- Two of these side by side turn a 25 mm stem stroke into the long travel of a vacuum valve's gate.
- Datum: the fixed pivot, with x towards the far pin and y to one side. All pins are 5.96 mm.
- Far pin, to the link that drives the gate: (89, 0).
- Drive pin, pushed by the stem: (15.8, 12).
- Stop pin, on which that link comes to rest: (77, 5).
- The pair straddles parts 5 mm thick, and the case walls are 21 mm apart. Pin heads stand 1.5 mm outside the levers.
- The levers swing 79°. At the open end x points 7° above level, with y upwards, and a flat ceiling lies 22.3 mm above the pivot.
- Gate jammed in mid-travel at 7 bar: 70 N·m about the pivot, shared by the pair.
- Ultra-high vacuum, no grease, 200 °C bake.
- 600 a year.

Each lever is a flat plate, laser cut from 3 mm 304, with four reamed 6 mm holes. Working as a pair, they hold every pin at both ends and keep the pull in the middle plane, so nothing twists.

The outline runs 6.5 mm outside the four pin centres, which leaves 3.5 mm of metal round each hole. Joining the drive and stop pins by a straight edge makes the plate deepest, 25 mm, at the drive pin, where it bends most.

There the pair carries 70 × 73.2/89 = 57.6 N·m. Less the hole, two 3 mm plates offer 416 mm³, so the stress is about 140 MPa. Annealed 304 yields at about 200 MPa. Plates of 2 mm would see about 207 MPa and bend.

At the open end the corner round the stop pin rises 20.8 mm above the pivot and passes 1.5 mm under the ceiling. A much larger edge radius would strike it.

The part in FreeCAD (millimetres):

```python
"""Lever."""

import FreeCAD as App
import Part
from FreeCAD import Vector

LEVER_L = 89
CRANK = Vector(15.8, 12, 0)
STOP = Vector(-12, 5, 0)
LEVER_T = 3
LINK_R = 6.5
PIN_D = 6
LEVER_HOLES = [Vector(0, 0, 0), Vector(LEVER_L, 0, 0), Vector(LEVER_L, 0, 0) + STOP, CRANK]


def disc(d, z0, z1, at):
    return Part.makeCylinder(d / 2, z1 - z0, Vector(at.x, at.y, z0))


outline = Part.Face(Part.makePolygon(LEVER_HOLES + LEVER_HOLES[:1]))
lever = outline.makeOffset2D(LINK_R).extrude(Vector(0, 0, LEVER_T))
lever = lever.cut([disc(PIN_D, 0, LEVER_T, p) for p in LEVER_HOLES])

result = lever
Part.show(result)
```
